One per machine, 150 a year: the housing for a welding positioner's horizontal spindle. It mounts in the front wall of a steel box. Datum: the spindle axis and the wall's front face, forward positive.

- Wall: 10 mm thick, bore 110 mm, four 9 mm holes on a 126 mm circle at 45°. M8 screws come from behind and reach 10 mm ahead of the wall.
- Bearings: two 32012 tapered rollers, 60 x 95 x 23 mm, cup width 17.5 mm. The cups' backs face each other at 0 and -12 mm. Their cages need 86 mm clear.
- Shaft seals, 75 x 100 x 10 mm: outer faces at +34 and -46 mm.
- A rotating plate, 160 mm across, starts at +36 mm.
- Grease enters from above, through an M6 nipple behind the rear cup.

Each bearing carries up to 2.6 kN. The load's moment at the wall is 85 N m. Spatter and grinding dust surround the front.

The part is round, with all its accuracy in two bores on one axis, so I turn it from S355. Both cup seats are then ground in one chucking, which keeps them in line.

It is 80 mm long, from -46 to +34 mm, which leaves 2 mm to the rotating plate. Outside, a 109.94 mm pilot centres it in the wall, and a flange of 150 x 12 mm bears on the front face. The four M8 threads go through the flange, so the screws' heads stay behind the wall, away from spatter.

Inside, a solid shoulder 12 mm wide separates the cups. Its 86 mm bore clears the cages. The cup seats are 94.96 mm for a press fit, each with a 2.5 mm groove beside the shoulder where the grinding wheel runs out. The seal seats of 100 mm open at the ends and leave a 5 mm wall. The nipple's hole enters at -31 mm, between rear seal and cup; the cup's edge covers 1.5 mm of its 6 mm, and the grease enters through the rest.

CAD program (FreeCAD, mm):

```python
"""Bearing housing. z = 0 lies 124 behind the wall's front face, the brief's datum; z points forward, y up."""

import math
import FreeCAD as App
import Part
from FreeCAD import Vector

LEAD_IN = 0.5
SPIGOT_PLAY = 0.06
PLATE_T = 12
BOX_D = 112
BOX_FACE = PLATE_T + BOX_D
TAPER = (60, 95, 23, 17.5)  # bearing 32012: bore, outside, width, cup width
FRONT_BEARING, REAR_BEARING = 124, 112  # the cups' backs; back to back, the bearings' load centres lie 54 apart
CUP_SEAT = 94.96
CUP_SHOULDER, GROOVE_D, GROOVE_W = 86, 96, 2.5  # the shoulder clears the cages; run-outs for the grinding wheel
SEAL, SEAL_GAP = (75, 100, 10), 1  # shaft seals DIN 3760: shaft, seat, width; their distance from the cones
HOUSING_D = 110
HOUSING_BACK, HOUSING_NOSE = REAR_BEARING - TAPER[2] - SEAL_GAP - SEAL[2], FRONT_BEARING + TAPER[2] + SEAL_GAP + SEAL[2]
NIPPLE_Z = 93  # inside the box, whose top cover comes off for greasing: grease goes in behind the rear bearing, through both, and out under the front seal, whose lip faces outward
FLANGE_D, FLANGE_T, FLANGE_PCD = 150, 12, 126


def polar(radius, angle):
    return radius * math.cos(math.radians(angle)), radius * math.sin(math.radians(angle))


def circle_of(pcd, count, start=0):
    return [polar(pcd / 2, start + 360 * k / count) for k in range(count)]


def half_section(points):
    """The half section of a round piece, from (diameter, z) points."""
    corners = [Vector(d / 2, 0, z) for d, z in points]
    return Part.Face(Part.makePolygon(corners + corners[:1]))


HOUSING_SCREWS = circle_of(FLANGE_PCD, 4, 45)
HOUSING_GROOVES = (REAR_BEARING - GROOVE_W, FRONT_BEARING)
HOUSING_PILOT = [(HOUSING_D - 2, HOUSING_BACK), (HOUSING_D - SPIGOT_PLAY, HOUSING_BACK + 1), (HOUSING_D - SPIGOT_PLAY, BOX_FACE), (FLANGE_D - 1, BOX_FACE),
                 (FLANGE_D, BOX_FACE + LEAD_IN)]
HOUSING_FRONT = [(FLANGE_D, BOX_FACE + FLANGE_T - 1), (FLANGE_D - 2, BOX_FACE + FLANGE_T), (HOUSING_D, BOX_FACE + FLANGE_T), (HOUSING_D, HOUSING_NOSE - 1),
                 (HOUSING_D - 2, HOUSING_NOSE)]


def seats(mouth, back, stock=0.0):
    """From the housing's end to its shoulder: the seal's seat, then the cup's."""
    inward = math.copysign(1, back - mouth)
    step = mouth + inward * SEAL[2]
    return [(SEAL[1] + 1, mouth), (SEAL[1], mouth + inward), (SEAL[1], step),
            (CUP_SEAT + 2, step), (CUP_SEAT - stock, step + inward * (1 + stock / 2)), (CUP_SEAT - stock, back), (CUP_SHOULDER, back)]


GREASE_INLET = Vector(0, HOUSING_D / 2, NIPPLE_Z)

profile = half_section([*HOUSING_PILOT, *HOUSING_FRONT, *seats(HOUSING_NOSE, FRONT_BEARING), *seats(HOUSING_BACK, REAR_BEARING)[::-1]])
housing = profile.revolve(Vector(0, 0, 0), Vector(0, 0, 1), 360)
for z in HOUSING_GROOVES:
    housing = housing.cut(Part.makeCylinder(GROOVE_D / 2, GROOVE_W, Vector(0, 0, z)))
for x, y in HOUSING_SCREWS:
    housing = housing.cut(Part.makeCylinder(8 / 2, FLANGE_T + 2, Vector(x, y, BOX_FACE - 1)))
housing = housing.cut(Part.makeCylinder(6 / 2, SEAL[2], GREASE_INLET, Vector(0, -1, 0)))

result = housing
Part.show(result)
```
